Design the board that holds the loudspeaker behind a radio's grille. Take the centre of the grille opening as datum.

The opening is 288 mm wide, between two pillars that also limit the board, and 99 mm high, between two rails. The board lies against the rails' back faces and is fixed to them at four points, 115 mm either side of the centre and 58.5 mm above and below it, with 2.9 mm screws. Each rail offers at least 19 mm of height to bear on.

The loudspeaker is 130 mm across, weighs 480 g and has a 108 mm mouth. Four 2.9 x 13 mm wood screws hold it, on an 86 mm square, through a rim 2 mm thick. Its centre must be 55 mm left of the datum, because a drive wheel fills the space behind the middle.

Cloth 0.5 mm thick will be stretched over the front and glued round both ends. The board must not rattle. Quantity: 5,000 a year.

A loudspeaker board should be stiff, dead and easy to screw into, so I rout it from 12 mm plywood. It is hidden by the cloth and stays unfinished.

It measures 285 x 136 mm. With cloth round both ends the width becomes 286 mm, which leaves 1 mm to each pillar. The height gives the 130 mm loudspeaker 3 mm of board above and below, and laps each rail by 18.5 mm.

The sound hole is 108 mm, the same as the loudspeaker's mouth, centred 55 mm to the left. The rails cover 4.5 mm of it at top and bottom; a smaller loudspeaker would avoid that, but I would rather keep the cone.

The loudspeaker's screws get 2.1 mm pilots. They enter 13 − 2 = 11 mm, so their points stay inside the board and can't prick the cloth. The four fixing holes are 3.4 mm, clear of the 2.9 mm screws, so that these pull the board tight to the rails.

The model, in CadQuery:

```python
"""Baffle."""

import cadquery as cq

PLY = 12
PILOT = 2.1
CLEAR_3 = 3.4
SILL_Z = 72
LINTEL_Z = 171
BAFFLE_W = 285
BAFFLE_H = 136
GRILLE_H = LINTEL_Z - SILL_Z
BAFFLE_XS, BAFFLE_EDGE = (-115, 115), 9
BAFFLE_SCREWS = [(x, s * (GRILLE_H / 2 + BAFFLE_EDGE)) for x in BAFFLE_XS for s in (-1, 1)]
SPEAKER_X = -55
SPEAKER_HOLE = 108
SPEAKER_PITCH = 86


def speaker_screws(x=0):
    return [(x + a * SPEAKER_PITCH / 2, b * SPEAKER_PITCH / 2) for a in (-1, 1) for b in (-1, 1)]


baffle = (
    cq.Workplane("XY")
    .rect(BAFFLE_W, BAFFLE_H)
    .pushPoints([(SPEAKER_X, 0)])
    .circle(SPEAKER_HOLE / 2)
    .pushPoints(speaker_screws(SPEAKER_X))
    .circle(PILOT / 2)
    .pushPoints(BAFFLE_SCREWS)
    .circle(CLEAR_3 / 2)
    .extrude(PLY)
)

result = baffle
```
